The plywood bed of a router has to come out from above, without access underneath. Its rear edge is screwed down; this part holds it down elsewhere. The panel is 21 mm thick, and its underside lies level with the top of an aluminium frame member. Take that underside as datum. In the member's vertical rear face there is a slot whose mouth runs from 6.9 to 13.1 mm below datum. Its lips are 1.6 mm thick and it is 6 mm deep. The panel can slide 5 mm along the bed when it is fitted. The bench is 20 mm below datum. A cutter may lift the panel with 60 N close to one bracket. Eight go in each machine, 1,600 a year.

The 5 mm slide suggests a hook: the bracket stays on the panel and its tongue enters the slot as the panel moves forward.

It starts as 20 x 10 mm 6061-T6 bar, sawn to 40 mm. One milled step, 7.1 mm deep, leaves a tongue 2.9 mm thick that bears on the slot's upper lip. The tongue reaches in 4.5 mm, so a 5 mm slide frees it with 0.5 mm to spare. A 1 mm chamfer on its tip helps it find the slot. The tongue has 0.2 mm of clearance under the lip, whose lower edge lies 6.9 mm below the panel: with a step of 6.9 mm there would be none, and one milled 0.1 mm too shallow would jam as the panel slides. In return, the panel can rise 0.2 mm before the tongue bears.

Under 60 N the lip presses at most 1.6 mm from the root, so the stress is 60 x 1.6 / 56 = 1.7 MPa. Two 4.5 mm holes, 26 mm apart, take wood screws from below. The 10 mm body leaves 10 mm above the bench for their heads.

The model, in CadQuery:

```python
"""Panel bracket. Lies on the face that meets the panel; its tongue hooks into a slot 6."""

import cadquery as cq

CLEARANCE = {3: 3.4, 4: 4.5, 5: 5.5}
GRID = 20
SLOT_MOUTH = 6.2
CLEAT_L, CLEAT_W, CLEAT_H, CLEAT_TONGUE, CLEAT_LEAD = 40, 20, 10, 4.5, 1  # brackets under the panels
CLEAT_PLAY = 0.2  # between the tongue and the lip, so that the panel slides freely
CLEAT_STEP = (GRID - SLOT_MOUTH) / 2 + CLEAT_PLAY  # from the panel down to the tongue, which lies under a slot's upper lip
CLEAT_HOLES = [(s * 13, 8) for s in (-1, 1)]

rear, tip = CLEAT_W - CLEAT_TONGUE, -CLEAT_TONGUE
bracket = (
    cq.Workplane("YZ")
    .polyline([(0, 0), (rear, 0), (rear, CLEAT_H), (tip, CLEAT_H), (tip, CLEAT_STEP + CLEAT_LEAD), (tip + CLEAT_LEAD, CLEAT_STEP), (0, CLEAT_STEP)])
    .close()
    .extrude(CLEAT_L / 2, both=True)
    .copyWorkplane(cq.Workplane("XY", origin=(0, 0, CLEAT_H)))
    .pushPoints(CLEAT_HOLES)
    .hole(CLEARANCE[4], CLEAT_H)
)

result = bracket
```
